Behind a scrubbing robot a rubber blade wipes the floor. It lies against the front face of an aluminium bar and must be held there along its whole length, without waves.

- Bar: 20 mm high, 560 mm wide. Its front face is hollow: two flats, each swept 5.5 degrees forward from the middle, joined by a 300 mm radius.
- Blade: 3 mm rubber that covers the face and hangs 15 mm below the bar. Eight notches in its lower edge, 5 mm wide and 6 mm high, let the water in to the suction behind it; a second blade there dries the floor.
- The bar has M4 threads at mid-height, at 60, 150 and 240 mm to each side, measured along the face from the middle.
- The blade must be free to bend below the bar.
- The blade drags with less than 50 N. It is always wet with disinfectant, and is changed often.
- 200 a year.

What matters is that the blade is held between screws too, in constant wet. A continuous strip of 1.5 mm stainless 304 does that, though not with even pressure, and needs no coating that a screwdriver could damage. On 3 mm rubber a screw's force reaches no more than some 50 mm along the strip, so hardly any is left midway between the two inner screws, 120 mm apart. The blade still lies flat there: the drag turns it about the bar's lower edge and pushes on the strip with 50 × 15 / 10 = 75 N, or 0.13 N/mm, which bends the strip by about 0.1 mm. The screws are only drawn snug; tighter, they would press waves into the rubber. Medium thread locker keeps them from shaking loose.

It is cut flat by laser with six 4.5 mm holes, its edges are brushed, and then it is rolled. The strip lies in front of the rubber on a hollow face, so its radius is smaller than the bar's: 300 − 4.5 = 295.5 mm inside. The curve ends about 29 mm from the middle. All screws therefore clamp on straight lengths, and the short curve is held from both sides.

The height is 18 mm against the bar's 20, centred on the screws. Its lower edge stays 1 mm above the bar's, so the rubber bends over the bar and not over a thin steel edge. The strip runs to the bar's ends, because a loose blade tip would let in air and weaken the suction.

CAD program (CadQuery, mm):

```python
"""Front strap, where it sits on the robot: the front is -y, z = 0 lies 35 under the bar, and the flats of the bar's front face would meet at x = 0, y = 346."""

import math
import cadquery as cq

SIDES = (-1, 1)
CLEAR = {3: 3.4, 4: 4.5, 5: 5.5, 6: 6.6, 8: 9}
BAR_HALF, BAR_LOW, BAR_T, BAR_BEND_R = 280, 35, 20, 300
BAR_APEX, BAR_SWEEP = 346, 5.5  # front: apex y and sweep
BLADE_T, STRAP_T, STRAP_H, STRAP_SCREWS = 3, 1.5, 18, (60, 150, 240)


def sin(degrees):
    return math.sin(math.radians(degrees))


def cos(degrees):
    return math.cos(math.radians(degrees))


def tan(degrees):
    return math.tan(math.radians(degrees))


def on_bar(side, along, out=0):
    """A point (x, y) on the squeegee's front face, or out in front of it."""
    return (
        side * (along * cos(BAR_SWEEP) - out * sin(BAR_SWEEP)),
        BAR_APEX - along * sin(BAR_SWEEP) - out * cos(BAR_SWEEP),
    )


def bend_middle(out):
    """The middle of the bend, this far in front of the bar."""
    return (0, BAR_APEX - BAR_BEND_R / cos(BAR_SWEEP) + BAR_BEND_R - out)


def make_front_strap():
    near, far = BLADE_T, BLADE_T + STRAP_T
    tip = BAR_HALF / cos(BAR_SWEEP)
    bend = BAR_BEND_R * tan(BAR_SWEEP)

    strap = (
        cq.Workplane("XY", origin=(0, 0, BAR_LOW + 1))
        .moveTo(*on_bar(-1, tip, near))
        .lineTo(*on_bar(-1, bend, near))
        .threePointArc(bend_middle(near), on_bar(1, bend, near))
        .lineTo(*on_bar(1, tip, near))
        .lineTo(*on_bar(1, tip, far))
        .lineTo(*on_bar(1, bend, far))
        .threePointArc(bend_middle(far), on_bar(-1, bend, far))
        .lineTo(*on_bar(-1, tip, far))
        .close()
        .extrude(STRAP_H)
    )

    for side in SIDES:
        face = cq.Plane(
            origin=(*on_bar(side, 0, far), BAR_LOW + BAR_T / 2),
            xDir=(side * cos(BAR_SWEEP), -sin(BAR_SWEEP), 0),
            normal=(-side * sin(BAR_SWEEP), -cos(BAR_SWEEP), 0),
        )
        screws = (
            cq.Workplane(face)
            .pushPoints([(along, 0) for along in STRAP_SCREWS])
            .circle(CLEAR[4] / 2)
            .extrude(-10)
        )
        strap = strap.cut(screws)
    return strap


result = make_front_strap()
```
